The tail rotor of our toy helicopter isn't driven. A child flicks it with a finger and it should spin freely for a moment. We make 20,000 a year.

It turns on a fixed pin 4.03 mm across; use that axis as datum. Along the pin, a flat disc 9.8 mm across ends at 0 and the underside of the pin's head, 6 mm across, begins at 2.2. The boom runs alongside and spreads toward the front, so stay on the outer side of the disc's face and within 25 mm of the axis. The piece should also serve in other builds as a loose link, on 4 mm axles at 15 mm spacing, with either face outward.

To spin from any position it has to balance, so it is a symmetrical bar with its middle hole on the pin and one more hole 15 mm to each side. Overall it is 38 mm long and sweeps 19 mm from the axis.

The holes are plain and round, 4.3 mm, which leaves 0.27 mm on the pin. They have no slots that could catch. The bar is 2.8 thick for stiffness, more than the 2.2 under the pin's head, so the head sits in a recess 6.4 wide and 0.9 deep. That leaves 1.9 mm in the gap, with 0.3 mm of end play. A recess on both faces lets it go on either way round, and shortens the rubbing land to 1 mm.

It is PA6, which runs dry on the pin and survives being flicked and dropped. All features face up or down, so a two-plate injection mould is enough.

CAD program (build123d, mm):

```python
"""Tail rotor, along x from an end hole at the origin. The pin's axis runs along z through the middle hole, at x = 15; z = 0 is the bar's face toward the disc."""

from build123d import *

GRID = 15
HALF = GRID / 2
EDGE = 0.25  # radius on the bar's edges
AXLE = 4  # the system's axle
STRUT_W, STRUT_T, STRUT_EDGE = 8, 2.8, 0.6
SINK_D, SINK = 6.4, 0.9  # counterbore on both sides of each hole
KEY_W = 3.1
POCKET, POCKET_BEVEL = (6.8, 4.6, 0.6), 15
LOOSE_D = 4.3  # the tail rotor's holes


def keyhole(length, d=AXLE, square=False):
    """An axle hole with two key slots along x."""
    with BuildSketch() as hole:
        Rectangle(length, KEY_W)
        if not square:
            Circle(length / 2, mode=Mode.INTERSECT)
        Circle(d / 2)
    return hole.sketch


TAIL_ROTOR_L = 2 * GRID
length = TAIL_ROTOR_L
keyed = False

holes = [(x, 0) for x in range(0, length + 1, GRID)]
with BuildPart() as bar:
    with BuildSketch():
        with Locations((length / 2, 0)):
            SlotCenterToCenter(length, STRUT_W)
    extrude(amount=STRUT_T)
    fillet(bar.edges().filter_by(Plane.XY), STRUT_EDGE if keyed else EDGE)
    for face, inward in ((Plane.XY, 1), (Plane.XY.offset(STRUT_T), -1)):
        with BuildSketch(face):
            with Locations(*holes):
                Circle(SINK_D / 2)
        extrude(amount=inward * SINK, mode=Mode.SUBTRACT)
        with BuildSketch(face):
            with Locations(*[(x + HALF, 0) for x, _ in holes[:-1]]):
                Rectangle(*POCKET[:2])
        extrude(amount=inward * POCKET[2], taper=POCKET_BEVEL, mode=Mode.SUBTRACT)
    with BuildSketch():
        with Locations(*holes):
            if keyed:
                add(keyhole(SINK_D))
            else:
                Circle(LOOSE_D / 2)
    extrude(amount=STRUT_T, mode=Mode.SUBTRACT)

result = bar.part
```
